- Carries the bristles of a side brush that sweeps dirt inward under a robot vacuum.
- Heights are above the floor. The drive shaft comes down on the brush's axis: a hexagon 6.5 mm across flats, ending at 12.6 mm, with a pilot for a 2.9 mm screw from below.
- The body's recess has its roof at 17.2 mm; the hub must not rub there.
- Bristles come as bundles 4 mm thick and 50 mm long, and have to lie on the floor out to a radius of 55 mm.
- The robot advances at 0.31 m/s while the brush turns at 155 rpm. No strip wider than 35 mm may go unswept between passes.
- Peak torque 0.08 N m. Nothing stiff below 7 mm, because of door sills.
- The owner changes the brush with a screwdriver. 200,000 a year.

Advance per turn is 0.31 / 2.6 = 0.12 m. Three bundles would leave 40 mm between passes and four leave 30 mm, so the hub has four arms.

Each socket slopes down by 25°. The bundle's line then meets the floor 33 mm from the axis, and the rest lies along the floor out to 55 mm. The arms deepen round the sockets and stay 7.7 mm above the floor at their lowest.

The blank is moulded in PA6, which takes knocks from furniture legs. Sloping sockets lie across the mould's pull, so they are drilled afterwards, 4.2 mm across, rather than cored with four slides. A well above each socket thins the thick arm and takes the glue.

A disc 28 mm across ties the arms together at 16 mm, 1.2 mm under the roof. The hexagon has 0.1 mm of play, so the hub pulls off by hand once its screw is out.

The part in CadQuery (millimetres):

```python
"""Brush hub."""

import math
import cadquery as cq

DRAFT = 1
DEEP_DRAFT = 0.6
WALL = 2
CLEAR = 3.3
FRONT_RIM = 19.2
HEX = 6.5
TUFTS = 4
DISH_TOP = FRONT_RIM - WALL
HUB_TOP, HUB_SEAT, HUB_ARM = DISH_TOP - 1.2, 12.6, 13
TUFT_Z, TUFT_D, TUFT_ROOT, TUFT_FLOOR, TUFT_SLOPE = 12.5, 4.2, 6.3, 9.2, 25


def tuft_axis(r):
    """A point on the axis of a tuft's socket."""
    return r, 0, TUFT_Z - (r - TUFT_ROOT) * math.tan(math.radians(TUFT_SLOPE))


def around(body, count, step):
    """Copies of the body, turned about z."""
    return [body.rotate((0, 0, 0), (0, 0, 1), k * step) for k in range(count)]


def hub_blank():
    """The brush hub as moulded."""
    low, half = HUB_SEAT - 3.4, TUFT_D / 2 + 1.3
    underside = [(4, low + 0.2), (TUFT_FLOOR, tuft_axis(TUFT_FLOOR)[2] - half), (HUB_ARM + 1, TUFT_Z - 1), (HUB_ARM + 1, HUB_TOP)]
    top = cq.Workplane("XY", origin=(0, 0, HUB_TOP))
    bottom = cq.Workplane("XY", origin=(0, 0, low))

    hub = top.circle(HUB_ARM + 1).extrude(-1.5, taper=DRAFT)
    hub = hub.union(top.circle(11 / 2).extrude(low - HUB_TOP, taper=3))

    # Four arms, which slope toward the floor
    arms = (
        cq.Workplane("XZ")
        .polyline(underside + [(-r, z) for r, z in underside[::-1]])
        .close()
        .extrude(10, both=True)
        .intersect(top.rect(2 * HUB_ARM, 2 * half + 1).extrude(-HUB_TOP, taper=DRAFT))
    )
    for arm in around(arms, 2, 90):
        hub = hub.union(arm)

    # A well cores each arm out, and takes the tuft's glue
    depth = [(0, HUB_TOP), *((r, tuft_axis(r)[2] - 1.2) for r in (0, TUFT_FLOOR)), (HUB_ARM, TUFT_Z), (HUB_ARM, HUB_TOP)]
    mouth = cq.Sketch().rect(5.6, 3).vertices().fillet(0.8)
    well = (
        cq.Workplane("XZ")
        .polyline(depth)
        .close()
        .extrude(10, both=True)
        .intersect(
            cq.Workplane("XY", origin=(8.7, 0, HUB_TOP))
            .placeSketch(mouth)
            .extrude(-HUB_TOP, taper=DEEP_DRAFT)
        )
    )
    for tool in around(well, TUFTS, 360 / TUFTS):
        hub = hub.cut(tool)

    corners = (HEX + 0.1) / math.cos(math.radians(30))
    hub = hub.cut(top.polygon(6, corners).extrude(HUB_SEAT - HUB_TOP, taper=DEEP_DRAFT))
    hub = hub.cut(bottom.circle(6.2 / 2).extrude(HUB_SEAT - 1.5 - low, taper=DRAFT))
    return hub.cut(bottom.circle(CLEAR / 2).extrude(HUB_SEAT - low))


hub = hub_blank()

# The tufts' sockets are drilled, and end in the drill's point
socket = (
    cq.Workplane("XZ")
    .polyline([(0, -0.3 * TUFT_D), (TUFT_D / 2, 0), (TUFT_D / 2, HUB_ARM), (0, HUB_ARM)])
    .close()
    .revolve(360, (0, 0), (0, 1))
    .rotate((0, 0, 0), (0, 1, 0), 90 + TUFT_SLOPE)
    .translate(tuft_axis(TUFT_ROOT - 0.1))
)
for tool in around(socket, TUFTS, 360 / TUFTS):
    hub = hub.cut(tool)

result = hub
```
